Design the flexible part of a bearing seal, moulded on a flat steel ring 70.4 mm outside, 59 mm inside and 0.5 mm thick. The ring's inner face is the datum and looks toward the balls.

The seal is pushed by hand press through a 72.4 mm mouth into a groove of 73.2 mm diameter, which runs from the datum to 1 mm outward, and must stay there. From there the groove slopes in to the mouth's diameter over the next 0.6 mm; its corner at the datum is rounded to 0.5 mm radius. It seals on a ground shoulder of 52 mm turning at 1,500 r/min.

A dirt shield turns outside it. The shield's inner face is 1.9 mm from the datum at the rim, and 2.9 mm away inside 60 mm diameter.

Dust and rain must stay out. When a grease gun overfills the bearing, old grease has to escape past this seal without pushing it from its groove. Lithium grease, -15 to +100 °C, 200,000 a year.

Nitrile rubber stands lithium grease and 100 °C, and the lip's 4.1 m/s is modest for it. It is pressed and cured directly on the steel ring.

The rim is 73.7 mm across, so the 73.2 mm groove squeezes it by 0.25 mm all round, and a sloped corner leads it through the mouth.

The lip is moulded to 51.4 mm, 0.3 mm tight on the shoulder in radius. It leans outward, so dirt has to climb it while grease pressure from inside lifts it. It thins from 1.0 mm at the root to 0.6 mm, and its edge stays 1.1 mm from the shield as moulded, an estimated 0.7 mm once fitted.

The lip ends in a flat, where the mould parts. A 0.3 mm step at the steel's bore is left by the spigot that centres it, and six 1.5 mm holes by the pins that hold it down.

The model, in FreeCAD:

```python
"""Seal."""

import FreeCAD as App
import Part
from FreeCAD import Vector

MOUTH_R = 36.2
SEAL_GROOVE_R = 36.6
SEAL_GROOVE_W = 1
SEAL_CORNER = 0.5
INNER_D = 52
INSERT_T, INSERT_R0, INSERT_R1 = 0.5, 29.5, 35.2
SEAL_W, RIM_SQUEEZE = 1.3, 0.25
SPIGOT_H, HOLD_PINS, HOLD_PIN_D = 0.3, 6, 1.5  # the mould centres the insert by its bore and pins it down
LIP_ROOT_R, LIP_RISE, LIP_T, LIP_SQUEEZE = 28.5, 1.2, 0.6, 0.3  # it leans outward, and lifts to let old grease out
SEAL_R, LIP_R = SEAL_GROOVE_R + RIM_SQUEEZE, INNER_D / 2 - LIP_SQUEEZE


def make_seal_insert():
    return Part.makeCylinder(INSERT_R1, INSERT_T).cut(Part.makeCylinder(INSERT_R0, INSERT_T))


points = [(INSERT_R0, 0), (MOUTH_R, 0), (SEAL_R, SEAL_CORNER), (SEAL_R, SEAL_GROOVE_W), (SEAL_GROOVE_R, SEAL_W), (LIP_ROOT_R, SEAL_W),
          (LIP_R, LIP_RISE + LIP_T), (LIP_R, LIP_RISE), (LIP_ROOT_R, SPIGOT_H), (INSERT_R0, SPIGOT_H)]
profile = Part.Face(Part.makePolygon([Vector(r, 0, z) for r, z in points + points[:1]]))
seal = profile.revolve(Vector(0, 0, 0), Vector(0, 0, 1), 360)
seal = seal.cut(make_seal_insert())

pin = Part.makeCylinder(HOLD_PIN_D / 2, SEAL_W, Vector((INSERT_R0 + INSERT_R1) / 2, 0, 0))
for i in range(HOLD_PINS):
    seal = seal.cut(pin.rotated(Vector(0, 0, 0), Vector(0, 0, 1), i * 360 / HOLD_PINS))

result = seal.removeSplitter()
Part.show(result)
```
